We need a hub to carry a glass encoder disc on the end of a motor shaft, 50,000 a year, up to 5000 rpm and 100 °C.

Measure from the shaft's shoulder. A shim 12 mm across, picked from 0.2 to 1.4 mm thick, lies on it; design for 0.8. The stub is 7.99 mm in diameter and ends at 10. It has a 2 x 2 x 6 key centred at 4.5, standing 0.8 mm proud, and an M3 thread in its end for a 10 mm socket screw.

The disc is 32 mm across and 1 mm thick with a 9 mm bore, its underside at 13. It is centred by its track within 0.005 mm and then glued. Up to 2.4 the hub turns in a 16 mm hole. An emitter and its holder stay outside radius 10.5. Above the disc a reader stands close by, so only the middle 9 mm is free, for the screw.

The disc is centred by its own track, so the hub must support it flat but leave it free sideways. A 20 mm flange carries it inside the emitter's holder, and an 8.8 mm spigot gives the 9 mm bore 0.1 mm of play all round.

The 13 mm barrel rests on the shim and runs inside the 16 mm hole. Its 8 mm bore ends 1 mm beyond the stub at the nominal shim. With the thinnest shim the hub sits 0.6 mm lower and still clears the shaft's end, so the screw always clamps through the shim. The floor is 3.5 mm thick, which leaves 5.5 mm of thread in the shaft.

A keyway 2.04 mm wide and 1 mm deep fixes the angle. It reaches 1.1 mm beyond the key, so the thinnest shim still leaves it clear. It ends 2.4 mm short of the bore's floor, and in solid metal a slotting tool would have no run-out there. So the bore has a groove 10.4 mm in diameter and 1.5 mm wide, beginning at the keyway's end. The keyway's corners reach across 10.2 mm, so the tool runs free into the groove, and 1.3 mm of wall is left. Everything else is round, so it is turned from 6061 bar, light and easily cut.

The model, in build123d:

```python
"""Disc hub, built in its place on the motor's axis: the shaft's shoulder is at z = 96.5 (STUB_Z), and the disc's side is up."""

import math
from build123d import *

LEAD_IN = 0.4
M3_CLEAR = 3.4
HUB_KEYWAY = (2.04, 1)
HUB_GROOVE_D = 10.4  # wider than the keyway's corners reach
HUB_GROOVE_W = 1.5
STUB_D = 7.99
STUB_Z = 96.5
SHAFT_END = 106.5
SHIM_T = 0.8
HUB_Z, HUB_FLOOR = STUB_Z + SHIM_T, SHAFT_END + 1
HUB_BORE, HUB_KEYWAY_END = math.ceil(STUB_D), HUB_Z + 7.8
HUB_D = 13
HUB_FLANGE_D = 20
HUB_FLANGE_T = 1.5
HUB_SPIGOT_D = 8.8
DISC_T = 1
DISC_Z = 109.5
HUB_END = DISC_Z + DISC_T + 0.5


def outline(corners, plane=Plane.XY):
    """A face from its corners (x, y), or (x, y, radius) where they are rounded."""
    points = [Vector(c[0], c[1]) for c in corners]
    runs = [rounded_corner(points[k - 1], points[k], points[(k + 1) % len(points)], c[2]) if len(c) == 3 else [points[k]] for k, c in enumerate(corners)]
    with BuildSketch(plane) as face:
        with BuildLine():
            for run, following in zip(runs, runs[1:] + runs[:1]):
                if len(run) == 3:
                    ThreePointArc(*run)
                if (following[0] - run[-1]).length > 1e-6:
                    Line(run[-1], following[0])
        make_face()
    return face.sketch


def rounded_corner(before, corner, after, radius):
    """Start, middle and end of the arc that rounds a corner."""
    back, ahead = (before - corner).normalized(), (after - corner).normalized()
    half = math.acos(back.dot(ahead)) / 2
    reach, rise = radius / math.tan(half), radius / math.sin(half) - radius
    return [corner + back * reach, corner + (back + ahead).normalized() * rise, corner + ahead * reach]


def half_section(*corners):
    """The half section (radius, z) of a round feature."""
    return outline(corners, Plane.XZ)


def keyed_bore(d, bore):
    """A hole of diameter d with the keyway of that bore, toward -y."""
    with BuildSketch() as hole:
        Circle(d / 2)
        Rectangle(HUB_KEYWAY[0], bore / 2 + HUB_KEYWAY[1], align=(Align.CENTER, Align.MAX))
    return hole.sketch


def hub_profile():
    flange = DISC_Z - HUB_FLANGE_T
    return [(HUB_D / 2 - LEAD_IN, HUB_Z), (HUB_D / 2, HUB_Z + LEAD_IN), (HUB_D / 2, flange), (HUB_FLANGE_D / 2, flange), (HUB_FLANGE_D / 2, DISC_Z),
            (HUB_SPIGOT_D / 2, DISC_Z), (HUB_SPIGOT_D / 2, HUB_END - LEAD_IN), (HUB_SPIGOT_D / 2 - LEAD_IN, HUB_END)]


bore = HUB_BORE / 2
with BuildPart() as hub:
    revolve(half_section(*hub_profile(), (M3_CLEAR / 2, HUB_END), (M3_CLEAR / 2, HUB_FLOOR), (bore, HUB_FLOOR), (bore, HUB_Z + LEAD_IN), (bore + LEAD_IN, HUB_Z)), Axis.Z)
    extrude(Plane.XY.offset(HUB_Z) * keyed_bore(bore, HUB_BORE), amount=HUB_KEYWAY_END - HUB_Z, mode=Mode.SUBTRACT)
    revolve(half_section((0, HUB_KEYWAY_END), (HUB_GROOVE_D / 2, HUB_KEYWAY_END), (HUB_GROOVE_D / 2, HUB_KEYWAY_END + HUB_GROOVE_W), (0, HUB_KEYWAY_END + HUB_GROOVE_W)),
            Axis.Z, mode=Mode.SUBTRACT)  # the slotting tool runs out here

result = hub.part
```
